Power, signals and air enter a robot through one wall at the end of a cable trough under its beam. From the middle of the beam's underside, the beam covers 100 mm to each side. The trough's inside runs from 90 left to 300 right, with its floor 78 down. From about 200 right the floor slopes up to about 30 down at the right side. The trough is screwed on from below with M5 at 61 left, 54 right and 169 right, 28 mm behind the wall's outer face. Four inlets sit 32 down, at 18, 80, 168 and 248 right. Their bodies are 16, 24, 30 and 16 mm thick, and each has two M4 screws, 42, 52, 96 and 36 mm apart. An earth lead also needs an M4 thread. The wall takes plugging forces and the pull of cables up to 24 mm thick. 300 robots are built a year, one wall in each.

The wall has to hold M4 threads and stay stiff when someone pulls a plug, so I make it from 4 mm S235. That gives nearly six turns of thread without nuts, and it can be welded to the beam's underside. It is laser-cut, bent once and tapped.

The upright wall spans 88 left to 298 right, 2 mm clear of the trough's sides, and follows its sloping corner. A 42 mm flange at the bottom lies on the trough floor and carries three M5 clinch nuts, so the trough can be screwed on from below. The flange ends at 190 right, before the floor starts to rise. There the wall's lower edge steps up 10 mm, past the bend.

The inlet holes are 17, 25, 31 and 17 mm, 1 mm over the bodies. The earth thread sits at 60 left, away from the plugs.

The part in CadQuery (millimetres):

```python
"""Inlet plate."""

import cadquery as cq


def row(count, pitch, middle=0):
    return [middle + (k - (count - 1) / 2) * pitch for k in range(count)]


CLINCH_HOLE = 6.4
TROUGH_X = (-92, 302)
TROUGH_LOW = -80
THIN = 2
TROUGH_KNEE = (200, -30)  # x where the floor ends, z where its sloping side turns upright
OUTRIGGER_T, OUTRIGGER_FLANGE, OUTRIGGER_HOLE = 4, 42, 28
TROUGH_SCREW_XS = row(3, 115, (TROUGH_X[0] + TROUGH_KNEE[0]) / 2)
INLET_Z = -32
INLETS = {"Mains plug": (80, 40, 24), "Press plug": (168, 84, 30), "Pendant plug": (18, 30, 16),
          "Air inlet": (248, 24, 16)}  # x, width, hole
FRAME_EARTH = [(-60, INLET_Z)]
INLET_SCREWS = [(x, INLET_Z) for middle, w, _ in INLETS.values() for x in row(2, w + 12, middle)]

RIB_X, RIB_LOW, RIB_BEND = (TROUGH_X[0] + 2 * THIN, TROUGH_X[1] - 2 * THIN), TROUGH_LOW + THIN, 2 * OUTRIGGER_T + 2
RIB_FOOT = [(RIB_X[0], 0), (RIB_X[0], RIB_LOW), (TROUGH_KNEE[0] - 10, RIB_LOW), (TROUGH_KNEE[0] - 10, RIB_LOW + RIB_BEND)]  # of the plates across the trough
RIB_KNEE = (TROUGH_KNEE[0] + 16, RIB_LOW + RIB_BEND)

# Bent sheet, the inside radius one thickness
t = OUTRIGGER_T
plate = (
    cq.Workplane("YZ", origin=(RIB_X[0], 0, 0))
    .moveTo(-OUTRIGGER_FLANGE, RIB_LOW)
    .lineTo(-2 * t, RIB_LOW)
    .tangentArcPoint((0, RIB_LOW + 2 * t), relative=False)
    .lineTo(0, 0)
    .lineTo(-t, 0)
    .lineTo(-t, RIB_LOW + 2 * t)
    .tangentArcPoint((-2 * t, RIB_LOW + t), relative=False)
    .lineTo(-OUTRIGGER_FLANGE, RIB_LOW + t)
    .close()
    .extrude(RIB_X[1] - RIB_X[0])
)

# Trimmed to the trough's section
section = (
    cq.Workplane("XZ")
    .polyline([*RIB_FOOT, RIB_KNEE, (RIB_X[1], TROUGH_KNEE[1] + 2), (RIB_X[1], 0)])
    .close()
    .extrude(OUTRIGGER_FLANGE)
)
plate = plate.intersect(section)

# Clinch nut holes in the flange
plate = plate.cut(
    cq.Workplane("XY", origin=(0, 0, RIB_LOW))
    .pushPoints([(x, -OUTRIGGER_HOLE) for x in TROUGH_SCREW_XS])
    .circle(CLINCH_HOLE / 2)
    .extrude(OUTRIGGER_T)
)

# Earth and inlet screws
plate = plate.cut(
    cq.Workplane("XZ").pushPoints(FRAME_EARTH + INLET_SCREWS).circle(4 / 2).extrude(OUTRIGGER_T)
)

# Inlets
for x, _, hole in INLETS.values():
    plate = plate.cut(
        cq.Workplane("XZ").center(x, INLET_Z).circle((hole + 1) / 2).extrude(OUTRIGGER_T)
    )

result = plate
```
